Below the neck of a small toy robot, a black plate marks the collar on a white painted metal torso. It is decoration, but a child will pick at it.

- Datum: waist centre, in the seam between front and back; z up.
- The plate sits in a four-sided recess with nominal corners (x, z) at (±2.2, 17.2) and (±3.7, 20.9), cut 0.15 mm larger all round.
- The chest's base curve stands about 14.2 mm ahead of the seam at z 14, 11.3 at z 18 and 8.1 at z 20.8. The recess floor lies 0.25 mm under this curve, and the surface round the recess 0.55 mm above it.
- It goes in from straight ahead, after the torso is painted.
- It should show as a separate plate, yet give a fingernail little to lift.
- Yearly need: 100,000.

A moulded black ABS plate gives a sharp colour edge that paint on such a small sloping patch would need a mask for. Cement holds it, since there is no working load.

I make it 1 mm thick. With 0.05 mm of cement under it, its face ends 0.25 mm above the surrounding surface: enough to read as a plate, and little for a nail to get under. Front and back both follow the chest's curve, so the step and the glue line stay even from top to bottom.

The sides have 0.6 degrees of draft along the direction in which the plate goes in. Because the chest slopes back at roughly 45 degrees here, the mould parts on a slope through the plate's edge. The gate goes at the lower end and is cut flush.

CAD program (FreeCAD, mm):

```python
"""Collar plate."""

import math

import FreeCAD as App
import Part
from FreeCAD import Vector

DRAFT = 1
GLUE = 0.05  # under a cemented face
SNOUT_WIDTH = 7.5
TORSO = (  # z, half width, depth in front, depth behind, fullness, snout
    (-15.5, 3, 3, 2.5, 2, 0), (-15.2, 8, 7.5, 6, 2.2, 0), (-14.2, 12.8, 12, 9.5, 2.4, 0), (-12, 16.1, 15.4, 12, 2.6, 0), (-8, 18.2, 17.4, 13.4, 2.7, 0),
    (-3, 18.9, 18.1, 14, 2.75, 0), (3, 18.6, 17.7, 14, 2.75, 0), (9, 17.8, 16.3, 13.6, 2.7, 0), (14, 16.8, 14.2, 12.6, 2.6, 0),
    (18, 15.4, 11.3, 10.6, 2.5, 0), (20.8, 12.5, 8.1, 8, 2.3, 0), (22.2, 8, 5.2, 5.2, 2.1, 0), (22.6, 3, 2, 2, 2, 0))
COLLAR_PLATE, COLLAR_SINK = ((-2.2, 17.2), (2.2, 17.2), (3.7, 20.9), (-3.7, 20.9)), 0.25


def sides(rows, column):
    return tuple((z, -w, w, (a, b)[column], n, n, snout * (1 - column)) for z, w, a, b, n, snout in rows)


CHEST_FORM = sides(TORSO, 0)


def slope(degrees):
    return math.tan(math.radians(degrees))


def spline(points, parameters):
    curve = Part.BSplineCurve()
    curve.interpolate(Points=points, Parameters=[float(p) for p in parameters])
    return curve


def guide(form):
    """The row at any fraction of the way along smooth curves through the rows of a form."""
    steps = [math.hypot(b[0] - a[0], max(abs(v - u) for u, v in zip(a[1:3], b[1:3]))) for a, b in zip(form, form[1:])]
    stations = [sum(steps[:k]) / sum(steps) for k in range(len(form))]
    curves = [spline([Vector(r[0], r[i], r[i + 1]) for r in form], stations) for i in (1, 3, 5)]

    def row(t):
        a, b, c = (curve.value(t) for curve in curves)
        return a.x, a.y, a.z, b.y, b.z, c.y, c.z

    return row


def form_point(row, t, angle):
    z, x0, x1, depth, full0, full1, snout = row(t)
    c, s = math.cos(angle), math.sin(angle)
    full = full1 if c > 0 else full0
    r = (abs(c) ** full + abs(s) ** full) ** (-1 / full)
    x = (x0 + x1) / 2 + (x1 - x0) / 2 * r * c
    return Vector(x, -(depth + snout * math.exp(-(x / SNOUT_WIDTH) ** 2)) * r * s, z)


def rings(form, inset, angles, count=16):
    """The sections of a form as rings of points, set in by inset; the first and the last are flat."""
    row = guide(form)
    for k in range(count):
        t, ring = k / (count - 1), []
        for a in angles:
            along = form_point(row, min(t + 0.01, 1), a) - form_point(row, max(t - 0.01, 0), a)
            around = form_point(row, t, a + 0.05) - form_point(row, t, a - 0.05)
            ring.append(form_point(row, t, a) - along.cross(around).normalize() * inset)
        if k in (0, count - 1):
            level = sum(q.z for q in ring) / len(ring)
            ring = [Vector(p.x, p.y, level) for p in ring]
        yield ring


def skin(form, inset=0):
    """The half body on the -Y side of its seam, leaning in from the seam for draft."""
    steps = 12
    middle = (form[0][0] + form[-1][0]) / 2
    lean = slope(1.5 * DRAFT) / (middle - form[0][0])
    wires = []
    for ring in rings(form, inset, [math.pi * k / steps for k in range(-1, steps + 2)]):
        ring = [Vector(p.x * (1 + lean * p.y), p.y, p.z + (p.z - middle) * lean * p.y) for p in ring]
        wires.append(Part.Wire([spline(ring, range(len(ring))).toShape(), Part.makeLine(ring[-1], ring[0])]))
    body = Part.makeLoft(wires, True, False, False, 8)
    return body.cut(Part.makeBox(120, 30, 120, Vector(-60, 0, -60))).Solids[0]


def grown(outline, by):
    points = [Vector(x, y, 0) for x, y in outline]
    moved = []
    for before, p, after in zip(points[-1:] + points, points, points[1:] + points[:1]):
        u, v = ((b - a).normalize().cross(Vector(0, 0, 1)) for a, b in ((before, p), (p, after)))
        q = p + (u + v) * (by / (1 + u.dot(v)))
        moved.append((q.x, q.y))
    return moved


def profile(outline, y):
    points = [Vector(x, y, z) for x, z in outline]
    return Part.makePolygon(points + points[:1])


def prism(outline, y0, y1, draft):
    """An outline (x, z) drawn along Y; it widens from y0 to y1 by the draft."""
    last = grown(outline, abs(y1 - y0) * slope(draft))
    return Part.makeLoft([profile(outline, y0), profile(last, y1)], True, True)


plate = prism(COLLAR_PLATE, -3, -18, DRAFT * 0.6).common(skin(CHEST_FORM, COLLAR_SINK - 1.05))
plate = plate.cut(skin(CHEST_FORM, COLLAR_SINK - GLUE))

result = plate
Part.show(result)
```
